- Carries a servo motor's rotor and drives the machine. Output shoulder z = 0, z to the rear.
- Output: 24 k6, z = -50 to 0; key 8 x 7 x 40, 5 from the tip; M8 centre thread.
- Front bearing: bore 35, z = 14 to 35, circlip DIN 471 35 x 1.5 ahead of it.
- Brake hub: bore 35, z = 35 to 78, key 10 x 8 x 32 centred at z = 57. It needs a stop behind it.
- Rotor core: bore 36 ± 0.035, z = 92 to 202, with a 4 mm plate at each end. It has no key and must carry 60 N m.
- Rear bearing: bore 25, z = 236 to 251.
- Encoder: bore 10, seat z = 262, 9.5 deep, M4 centre screw.
- Loads: 1,550 N radial at z = -25, 300 N axial, 60 N m, up to 4,000 rpm.
- 5,000 a year.

Every bored part on this shaft slides on from one end or the other, so its diameters fall both ways from one collar. It is turned from C45, and all seats are ground in one holding so that they run true.

- The collar, 44 mm across from z = 78 to 88, stops the brake hub in front and the first end plate behind.
- Forward of it the steps are 35 and 24 mm; rearward 36, 32, 25, 20 and 10 mm.
- The core's seat is 36.07 mm. With the bore's spread and js6 on the seat, 0.027 to 0.113 mm of press remains, which carries the torque without a key.
- Bearing journals are 0.012 mm over size, to sit tight under the turning load.
- Undercuts 0.3 mm deep let the grinding wheel run out. The one at z = 0, 23.4 mm across, has the highest bending stress: 1,550 N x 25 mm gives 31 MPa in bending, and 60 N m adds 24 MPa in torsion, low for C45.
- Both keyways lie on one side, so they are milled without turning the shaft.

The model, in CadQuery:

```python
"""Shaft."""

import math
import cadquery as cq

LEAD_IN = 0.5
TAP_DRILL = {2.5: 2.05, 3: 2.5, 4: 3.3, 5: 4.2, 8: 6.8}
PITCH = {2.5: 0.45, 3: 0.5, 4: 0.7, 5: 0.8, 8: 1.25}
FRONT_BORE = 35
FRONT_AT = 14
REAR_BORE = 25
REAR_W = 15
REAR_BEARING_AT = 236
JOURNAL_PRESS = 0.012  # m5
FRONT_JOURNAL, REAR_JOURNAL = FRONT_BORE + JOURNAL_PRESS, REAR_BORE + JOURNAL_PRESS
SHAFT_CLIP_GROOVE = 33
SHAFT_CLIP_SLOT = 1.6
STACK_AT = 92
STACK_L = 110
STACK_END = STACK_AT + STACK_L
CORE_BORE, CORE_PRESS = 36, 0.07  # the punched bore carries the torque by this fit
BALANCE_T = 4
END_D, END_L, END_CHAMFER = 24, 50, 1
END_JOURNAL = END_D + 0.008  # k6
END_TAP, END_THREAD, END_SINK_D, END_SINK, END_CONE_D = 8, 19, 8.4, 6, 12.2
KEY_W = 8
KEY_L = 40
KEY_DEEP = 4
KEY_FROM = 5
KEY_PRESS = 0.02
COLLAR_AT, COLLAR_D = 78, 44
HUB_KEY_W, HUB_KEY_H, HUB_KEY_L, HUB_KEY_DEEP, HUB_KEY_AT = 10, 8, 32, 5, 57
NECK_D, TAIL_D = 32, 20
STUB_AT, STUB_D, STUB_L, STUB_THREAD, STUB_CONE_D = 262, 10, 9.5, 10, 6  # carries the encoder
STUB_JOURNAL = STUB_D - 0.02
RELIEF_L, RELIEF_DEEP, RELIEF_R = 2.5, 0.3, 0.6  # DIN 509 E


def tan(degrees):
    return math.tan(math.radians(degrees))


def turned(corners):
    """Half a section through the axis, from corners (radius, z), revolved."""
    return cq.Workplane("XZ").polyline([c[:2] for c in corners]).close().revolve(360, (0, 0, 0), (0, 1, 0))


def drill_depth(d, thread):
    return thread + 4 * PITCH[d]


def drilled(d, deep):
    """A blind hole from z = 0 down, with a point of 140 degrees."""
    return turned([(0, 1), (d / 2, 1), (d / 2, -deep), (0, -deep - d / 2 / tan(70))])


def tapped(d, thread):
    """A tapped hole from z = 0 down."""
    core, deep = TAP_DRILL[d] / 2, drill_depth(d, thread)
    return turned([(0, 1), (d / 2, 1), (d / 2, -thread), (core, -thread), (core, -deep), (0, -deep - core / tan(70))])


def centre_cone(d):
    """A cone of 60 degrees from z = 0 down."""
    return turned([(0, 0), (d / 2, 0), (0, -d / 2 / tan(30))])


def relief(d, shoulder, way):
    """The run-out of a ground diameter at its shoulder, which lies toward way."""
    floor = d / 2 - RELIEF_DEEP
    return [(d / 2, shoulder - way * RELIEF_L), (floor, shoulder - way * (RELIEF_L - RELIEF_DEEP / tan(15))), (floor, shoulder, RELIEF_R)]


def step(d, face, way, edge):
    """The chamfered start of a diameter that runs toward way."""
    return [(d / 2 - edge, face), (d / 2, face + way * edge)]


def shaft_front():
    """From the tip to the collar."""
    return (step(END_JOURNAL, -END_L, 1, END_CHAMFER) + relief(END_JOURNAL, 0, 1) + step(FRONT_JOURNAL, 0, 1, END_CHAMFER)
            + relief(FRONT_JOURNAL, COLLAR_AT, 1) + step(COLLAR_D, COLLAR_AT, 1, LEAD_IN))


def shaft_rear():
    """From the encoder's stub to the collar"""
    core, core_end, tail_at, collar_end = CORE_BORE + CORE_PRESS, STACK_END + BALANCE_T + 2, REAR_BEARING_AT + REAR_W + 1, STACK_AT - BALANCE_T
    return (step(STUB_JOURNAL, STUB_AT + STUB_L, -1, LEAD_IN) + relief(STUB_JOURNAL, STUB_AT, -1) + step(TAIL_D, STUB_AT, -1, LEAD_IN) + [(TAIL_D / 2, tail_at, RELIEF_R)]
            + step(REAR_JOURNAL, tail_at, -1, LEAD_IN) + relief(REAR_JOURNAL, REAR_BEARING_AT, -1) + step(NECK_D, REAR_BEARING_AT, -1, LEAD_IN) + [(NECK_D / 2, core_end, RELIEF_R)]
            + step(core, core_end, -1, LEAD_IN) + relief(core, collar_end, -1) + step(COLLAR_D, collar_end, -1, LEAD_IN))


corners = [(0, -END_L), *shaft_front(), *shaft_rear()[::-1], (0, STUB_AT + STUB_L)]
rounded = [c for c in corners if len(c) > 2]
shaft = (
    turned(corners)
    .edges("%CIRCLE")
    .filter(lambda e: any(abs(e.radius() - c[0]) < 1e-3 and abs(e.Center().z - c[1]) < 1e-3 for c in rounded))
    .fillet(RELIEF_R)
)

clip_slot = (
    cq.Workplane("XY", origin=(0, 0, FRONT_AT - SHAFT_CLIP_SLOT))
    .circle(FRONT_BORE)
    .circle(SHAFT_CLIP_GROOVE / 2)
    .extrude(SHAFT_CLIP_SLOT)
)
shaft = shaft.cut(clip_slot)

# centre holes
for hole in (tapped(END_TAP, END_THREAD), drilled(END_SINK_D, END_SINK), centre_cone(END_CONE_D)):
    shaft = shaft.cut(hole.rotate((0, 0, 0), (1, 0, 0), 180).translate((0, 0, -END_L)))
for hole in (tapped(4, STUB_THREAD), centre_cone(STUB_CONE_D)):
    shaft = shaft.cut(hole.translate((0, 0, STUB_AT + STUB_L)))

# keyways
for floor, at, long, wide in ((END_D / 2 - KEY_DEEP, KEY_FROM + KEY_L / 2 - END_L, KEY_L, KEY_W), (FRONT_BORE / 2 - HUB_KEY_DEEP, HUB_KEY_AT, HUB_KEY_L, HUB_KEY_W)):
    keyway = cq.Workplane("YZ", origin=(floor, 0, at)).slot2D(long, wide - KEY_PRESS, 90).extrude(HUB_KEY_H)
    shaft = shaft.cut(keyway)

result = shaft
```
